This cover closes a sloping instrument housing and carries its level glass stage and measuring head. Millimetres: y forward, z above bench; u runs 37.5° downhill from y −22, z 161, with w square to it.
- Housing: rim 190 x 260 from u 0, corner radius 13, joint w 24; seats at w 15.5, x ±87, u 26/132/238; 2.9 screws from below, reaching w 23.
- Stage: disc 178 x 5, centre y 120, taped down with its underside at z 128; tape 0.5.
- Head: stands at z 127.5; M3 from below at x/y 0/52, ±12/125. Passages: 28 square motor at 0/167, 15 flange at 0/78, 5 LED at −13/104, leads at 13/104.
- USB socket: snaps into 7.5 x 16.5 in a 2.5 wall at x −20, y 191, z 48, facing forward, turned 17.5° toward −x.
- Water, ethanol and bleach must run off forward.
- 20 N on the stage's front edge.
- 3,000 a year.

A level disc crosses a 37.5° slope, so the deck needs a well behind and a tower in front. The well's floor starts 3 mm below the tower's top, and a spill runs round the tower onto the slope. On a level floor only a large spill would do so, and the rest of the water would stand in the well, under the glass. So the floor falls 3° forward, about 2 mm from its rear edge to the slope, and only the drops that cling in the gap behind the tower stay there. That gap narrows downward: with the tower's rear edge at 84.5 mm radius about the disc's centre, it would be only 2 mm wide at the rear, and the fall would all but close it at the tower's rear corners. I therefore draw this edge at 82.5 mm, which leaves 4 mm at the rear and 1.8 mm at the corners. The rear arc of the tape on it must draw in by the same 2 mm, which I ask of the tape's designer. The well's wall starts at 89.5 mm radius at the rear and flares 24°, which leaves 2 mm round the disc's lower edge.

I mould it in PC-ABS with 2.5 mm walls and paint it. The mould opens square to the housing joint, so the pull leans 37.5° forward. A vertical rear edge on the tower would lock in the tool; it falls away at 45° instead. The other tower walls lean in 3° from upright, which gives the sides 2.4° of draft along the pull.

The motor opening is 29 mm square, with flanks along the pull. The six round holes stand upright, across the pull, so they are drilled after moulding. The USB window is milled square to its wall so the snaps hold all round. Six bosses with 2.35 mm pilot holes take the 2.9 mm screws. The deck's outline stays 1 mm inside the rim, so a small mismatch doesn't overhang.

The model, in build123d:

```python
"""Deck. Its y and z are the brief's u and w; BENCH brings what is placed from the bench into them."""

import math
from functools import cache
from build123d import *

WALL = 2.5
DRAFT = 1
SLOPE_ANGLE = 37.5
SLOPE = Pos(0, -22, 161) * Rot(-SLOPE_ANGLE, 0, 0)
BENCH = SLOPE.inverse()
RIM_W = 190
RIM_L = 260
RIM_R = 13
RIM_TOP = 24
DECK_SCREWS = [(side * 87, y) for side in (-1, 1) for y in (26, 132, 238)]
DECK_SEAT = 13.5
DISC_Y, WELL_R, WELL_FLARE, GUTTER, WELL_FALL = 120, 89.5, 24, 3, 3
TOWER_R, TOWER_Y, TOWER_DRAFT, LAND_R = 62.5, 127, 3, WELL_R - 7  # the last keeps the gutter open where its floor has fallen
USB_Z = 48
USB_TURN = 17.5
USB_WINDOW = (7.5, 16.5, 1.5)
HEAD_Y = 167
PLATE_TOP = 140
REACH = 89
HEAD = Pos(0, HEAD_Y, PLATE_TOP)
PLATE_T = 5
STAGE_T = 5
TAPE_T = 0.5
GASKET_ROOM = 2
UNDER = -PLATE_T - GASKET_ROOM - STAGE_T - TAPE_T  # where the plate stands on the tower
TOWER_TOP = PLATE_TOP + UNDER
POSTS, LED_AT, LEAD_AT = [(0, -115), (-12, -42), (12, -42)], (-13, -63), (13, -63)
FLANGE_D = 15
MOTOR_W = 28


def tan(degrees):
    return math.tan(math.radians(degrees))


def block(size_x, size_y, z0, z1, at=(0, 0), radius=0, taper=DRAFT):
    """A block of that size at z0, which narrows toward z1."""
    with BuildPart() as part:
        with BuildSketch():
            RectangleRounded(size_x, size_y, radius) if radius else Rectangle(size_x, size_y)
        extrude(amount=abs(z1 - z0), taper=taper)
    return Pos(*at, z0) * Rot(180 * (z1 < z0), 0, 0) * part.part


def pin(d, z0, z1, at=(0, 0), taper=0):
    """A round of that size at z0, which narrows toward z1."""
    h = abs(z1 - z0)
    solid = Solid.make_cone(d / 2, d / 2 - h * tan(taper), h) if taper else Solid.make_cylinder(d / 2, h)
    return Pos(*at, z0) * Rot(180 * (z1 < z0), 0, 0) * solid


def turned(*profile):
    with BuildPart() as part:
        with BuildSketch(Plane.XZ):
            Polygon(*profile, align=None)
        revolve()
    return part.part


def window(wall, width, height, radius=1):
    """An opening of that clear size in a wall of the deck; its flanks follow the mould's pull."""
    pull = Plane(wall.inverse() * SLOPE).z_dir
    shift = pull.Y / pull.Z
    with BuildPart() as part:
        for z, more in ((0.5, 0.5), (-WALL - 0.5, 0)):
            with BuildSketch(Plane.XY.offset(z)), Locations((0, (z + WALL / 2) * shift)):
                RectangleRounded(width + more, height + abs(shift) * WALL + more, radius)
        loft()
    return BENCH * wall * part.part


def cut_out(size, over=1):
    """An opening square to a wall, so that what snaps into it holds all round."""
    return block(*size[:2], over, -WALL - over, radius=size[2], taper=0)


def deck_relief(inset):
    """The well and the tower, that far under the skin."""
    floor, r = TOWER_TOP - GUTTER - inset, WELL_R + inset * 0.65
    with BuildPart() as well:
        add(turned((0, floor - 10), (r - 10 * tan(WELL_FLARE), floor - 10), (r + 60 * tan(WELL_FLARE), floor + 60), (0, floor + 60)))
        split(bisect_by=Plane(Pos(0, -WELL_R, floor) * Rot(-WELL_FALL, 0, 0)))  # the floor, which drains forward
    top, foot, land = TOWER_TOP - inset, 20, LAND_R - inset * 0.4
    with BuildPart() as tower:
        with BuildSketch(Plane.XY.offset(foot)), Locations((0, TOWER_Y - 60)):
            SlotCenterToCenter(120, 2 * (TOWER_R - inset + (top - foot) * tan(TOWER_DRAFT)), rotation=90)
        extrude(amount=top - foot, taper=TOWER_DRAFT)
        with Locations((0, DISC_Y)):
            add(turned((0, 0), (land + 8, 0), (land + 8, top - 8), (land, top), (land, top + 1), (0, top + 1)), mode=Mode.INTERSECT)
    return BENCH * Pos(0, DISC_Y) * well.part, BENCH * tower.part


@cache
def deck_room():
    well, tower = deck_relief(WALL)
    with BuildPart() as room:
        add(block(RIM_W + 100, RIM_L + 100, RIM_TOP, -130, (0, RIM_L / 2), taper=0))
        add(well, mode=Mode.SUBTRACT)
        add(tower)
        for at in DECK_SCREWS:
            add(pin(6.5, RIM_TOP, DECK_SEAT + 2, at, DRAFT), mode=Mode.SUBTRACT)
            add(pin(2.35, DECK_SEAT + 2, RIM_TOP, at, 0.5))
    return room.part


@cache
def deck_moulding():
    well, tower = deck_relief(0)
    with BuildPart() as deck:
        add(block(RIM_W - 2, RIM_L - 2, RIM_TOP + WALL, -40, (0, RIM_L / 2), RIM_R - 1, taper=0))
        fillet(deck.edges().group_by(Axis.Z)[-1], 1)
        add(well, mode=Mode.SUBTRACT)
        add(tower)
        add(deck_room(), mode=Mode.SUBTRACT)
        add(window(HEAD * Pos(0, 0, UNDER), MOTOR_W + 1, MOTOR_W + 1, 2), mode=Mode.SUBTRACT)
    return deck.part


DECK_HOLES = [*[(3.4, at) for at in POSTS], (FLANGE_D + 2, (0, -REACH)), (5.1, LED_AT), (6, LEAD_AT)]
FRONT_USB = Pos(0, TOWER_Y, USB_Z) * Rot(0, 0, USB_TURN) * Pos(0, TOWER_R + (TOWER_TOP - USB_Z) * tan(TOWER_DRAFT)) * Rot(TOWER_DRAFT - 90, 0, 0)

with BuildPart() as deck:
    add(deck_moulding())
    add([BENCH * HEAD * pin(d, UNDER + 1, UNDER - WALL - 1, at) for d, at in DECK_HOLES], mode=Mode.SUBTRACT)
    add(BENCH * FRONT_USB * cut_out(USB_WINDOW), mode=Mode.SUBTRACT)

result = deck.part
```
